- Joins one sliding jaw of a gripper to its side plate and two cylinder brackets.
- Datum: side-plate face y = 0, mid-length x = 0, underside of the slide z = 0.
- Slide, above: two M4 threads with 6 mm centring sleeves at x = 12.5, y = 9.5 and 23.5.
- A fixed body, 70 mm wide, hangs 0.5 mm above z = 0. Two of its screws, heads 7 mm, must come out downward at x ±30, y = 36.5.
- Brackets: x 53 to 65 each side, y 0 to 30, standing on z = 0; M3 threads in their y = 30 face at x ±60, z = 7.5 and 16.5.
- Plate keys: two M3 screws each at x ±40, z = 5.5 and 17.5, entering at y = 0.
- Shoes move below: webs at y 5 to 11 rise to z = −10, and to −4 at x = ±65.
- Guide posts, M3: x ±29.5, y = 14.3.
- Earth strap: 6 mm ring lug and M3 screw on the inner edge, y = 35, at x = 51, z = −4.
- Load: 300 N outward at z = −51.
- 80 a year.

The load acts 51 mm below the slide, so the joint sees 15.3 N m. Tipping about the plate-side edge, the inner M4 screw takes about 560 N, which it carries easily. The sleeves take the side force.

The floor is 6 mm thick and must stay at or below z = 0 under the fixed body. Its stiffness therefore goes downward: ribs 8 mm deep, 4 mm thick at the plate side and 5 mm at the inner edge, both beside the shoes' webs. Forks at the ends of the floor let the raised shoes through.

Outside the body, from x = 36, cheeks rise 22 mm and give the key screws their threads. Horns 5 mm thick stand behind the brackets, and two M3 screws pass through each.

The inner edge lies at y = 35. Two 8 mm scallops in it let the body's screws out.

It is milled from 7075, light for a moving jaw, and anodised. The coat insulates, so the earth strap's thread and a 7 mm spot round it are masked.

The part in build123d (millimetres):

```python
"""Carrier. Its origin lies on the face that takes the side plate, level with the underside of the slide."""

from build123d import *

PITCH = {2: 0.4, 2.5: 0.45, 3: 0.5, 4: 0.7, 5: 0.8, 6: 1, 10: 1, 16: 1.5}
CORE = {2: 1.6, 2.5: 2.05, 3: 2.5, 4: 3.3, 5: 4.2, 10: 9}
CLEAR = {2: 2.4, 2.5: 2.9, 3: 3.4, 4: 4.5}
CHIP_ROOM = 1.6  # pitches of tap drill under a blind thread
LEAD = 0.3  # lead-in chamfer of the sleeve seats
REAM_STOCK, REAM_ROOM = 0.2, 0.6  # the drill under a reamer: smaller, and deeper
CARRIER_Z = 66
STACK_W = 88
BOLT_X = 30
TIE_Y = 8
HEAD_BORE = 8
TIES = [(sx * BOLT_X, sy * TIE_Y) for sx in (-1, 1) for sy in (-1, 1)]
EARTH_THREAD = 6.5
SLOT_X = 12.5
JAW_SCREWS_Y = (-35, -21)
SLEEVE_D = 6
SLEEVE_SEAT = 2.6
LINER_T = 0.5
PLATE_Y = STACK_W / 2 + LINER_T
PLATE_TOP = 131
UPRIGHT_IN = 36
UPRIGHT_OUT = 65
NOTCH_X = 44
NOTCH_TOP = 88
MIDDLE_FINGER = (50, 5, 10)
BRACKET_W = 30
BRACKET_H = PLATE_TOP - CARRIER_Z
BRACKET_Y = PLATE_Y - BRACKET_W / 2
BRACKET_SCREW_X = 60
BRACKET_SCREWS_Z = (-25, -16, 16, 25)
CARRIER_W, FLOOR_T, APRON_H, APRON_T, APRON_X = 35, 6, 8, 4, 46
HORN_T, HORN_W, HORN_H, SILL_H, CHEEK_X, CHEEK_R = CARRIER_W - BRACKET_W, 9.5, 21, 4, 48.5, 3.5
FORK_X, FORK_OUTER, FORK_INNER, FORK_R = 56, 4.5, 9, 4.5
CHEEK_HOLE_D, CHEEK_HOLE_DEPTH, STRAP_AT = 6, 20, (51, 62)
PLATE_KEY_SCREWS_Z = (71.5, 83.5)
PLATE_KEY_THREAD = 8.5
PLATE_KEY_X = (UPRIGHT_IN + NOTCH_X) / 2
CYL_HOLE_PITCH = 14
CYL_Y = BRACKET_Y + CYL_HOLE_PITCH / 2
WAIST_W = 9
GUIDE_X = (MIDDLE_FINGER[0] + WAIST_W) / 2
GUIDE_D = 6
GUIDE_GAP = 0.4
WEB_T = 5.8
DOWN = (Align.CENTER, Align.CENTER, Align.MAX)


def both_sides(half):
    """Corners of an outline that is symmetric in x, from those of its right half."""
    return [*half, *((-p[0], *p[1:]) for p in reversed(half))]


def outline(corners, plane=Plane.XY):
    """A polygon whose corners (x, y) or (x, y, radius) are rounded."""
    with BuildSketch() as sketch:
        Polygon(*(c[:2] for c in corners), align=None)
        for x, y, radius in (c for c in corners if len(c) > 2 and c[2]):
            fillet(sketch.vertices().sort_by_distance((x, y, 0))[0], radius)
    face = sketch.face()
    return plane * (face if face.normal_at().Z > 0 else -face)


def oblong(x0, y0, x1, y1, radius=0):
    return [(x1, y0, radius), (x1, y1, radius), (x0, y1, radius), (x0, y0, radius)]


def bore(diameter, depth, lead=0.0):
    """A flat-bottomed hole down from the current locations, with its lead-in."""
    Cylinder(diameter / 2, depth, align=DOWN, mode=Mode.SUBTRACT)
    if lead:
        Cone(diameter / 2, diameter / 2 + lead, lead, align=DOWN, mode=Mode.SUBTRACT)


def blind_thread(size, depth):
    bore(size, depth)
    bore(CORE[size], depth + CHIP_ROOM * PITCH[size])


def reamed_hole(size, depth, fit=0.0):
    bore(size + fit, depth, LEAD)
    bore(size - REAM_STOCK, depth + REAM_ROOM)


def facing(way, *points):
    """Locations at points, on a face that looks that way."""
    return Locations(*(Location(Plane(p, z_dir=way)) for p in points))


def carrier_corners():
    """Plan of the carrier's floor; the forks at its ends clear the raised shoes."""
    inner = CARRIER_W - FORK_INNER
    return both_sides([(UPRIGHT_OUT, 0), (UPRIGHT_OUT, FORK_OUTER), (FORK_X, FORK_OUTER, FORK_R), (FORK_X, inner, FORK_R), (UPRIGHT_OUT, inner), (UPRIGHT_OUT, CARRIER_W)])


CHEEK_CORNERS = [(UPRIGHT_IN, 0), (CHEEK_X, 0), (CHEEK_X, CARRIER_W), (UPRIGHT_IN, CARRIER_W)]
SILL_CORNERS = [(UPRIGHT_IN, 0), (CHEEK_X, 0), (CHEEK_X, BRACKET_W, CHEEK_R), (UPRIGHT_OUT, BRACKET_W), (UPRIGHT_OUT, CARRIER_W), (UPRIGHT_IN, CARRIER_W)]
HORN_CORNERS = oblong(UPRIGHT_OUT - HORN_W, BRACKET_W, UPRIGHT_OUT, CARRIER_W)
HORN_HOLES = [(sx * BRACKET_SCREW_X, CARRIER_W, BRACKET_H / 2 + z) for sx in (-1, 1) for z in BRACKET_SCREWS_Z[:2]]
CHEEK_HOLES = [(sx * (UPRIGHT_IN + CHEEK_X) / 2, CARRIER_W, z - CARRIER_Z) for sx in (-1, 1) for z in PLATE_KEY_SCREWS_Z]
KEY_THREADS = [(sx * PLATE_KEY_X, 0, z - CARRIER_Z) for sx in (-1, 1) for z in PLATE_KEY_SCREWS_Z]
CARRIER_SCREWS = [(SLOT_X, PLATE_Y + y) for y in JAW_SCREWS_Y]
GUIDES = [(sx * GUIDE_X, PLATE_Y - CYL_Y + (WEB_T + GUIDE_D) / 2 + GUIDE_GAP) for sx in (-1, 1)]  # with the side plate, they keep the shoes from turning
TIE_WAYS = [(x, y + PLATE_Y) for x, y in TIES if y < 0]  # the tie screws come out while the jaws grip
STRAP_THREAD = (STRAP_AT[0], CARRIER_W, STRAP_AT[1] - CARRIER_Z)

with BuildPart() as part:
    for corners, height in ((SILL_CORNERS, SILL_H), (CHEEK_CORNERS, NOTCH_TOP - CARRIER_Z), (HORN_CORNERS, HORN_H)):
        extrude(outline(corners), height)
    mirror(about=Plane.YZ)
    extrude(outline(carrier_corners()), -FLOOR_T)
    with Locations((0, APRON_T / 2, -FLOOR_T)):
        Box(2 * APRON_X, APRON_T, APRON_H, align=DOWN)
    apron = both_sides([(UPRIGHT_OUT - APRON_H, -FLOOR_T - APRON_H), (UPRIGHT_OUT, -FLOOR_T)])
    extrude(outline(apron, Plane.XZ.offset(-CARRIER_W)), HORN_T)
    with Locations(*CARRIER_SCREWS):
        reamed_hole(SLEEVE_D, SLEEVE_SEAT)
        bore(CLEAR[4], FLOOR_T)
    with Locations(*GUIDES):
        bore(3, FLOOR_T)
    with Locations(*TIE_WAYS):
        bore(HEAD_BORE, FLOOR_T + APRON_H)
    with facing((0, 1, 0), *HORN_HOLES):
        bore(CLEAR[3], HORN_T)
    with facing((0, 1, 0), *CHEEK_HOLES):
        bore(CHEEK_HOLE_D, CHEEK_HOLE_DEPTH)
    with facing((0, 1, 0), STRAP_THREAD):
        blind_thread(3, EARTH_THREAD)
    with facing((0, -1, 0), *KEY_THREADS):
        blind_thread(3, PLATE_KEY_THREAD)

result = part.part
```
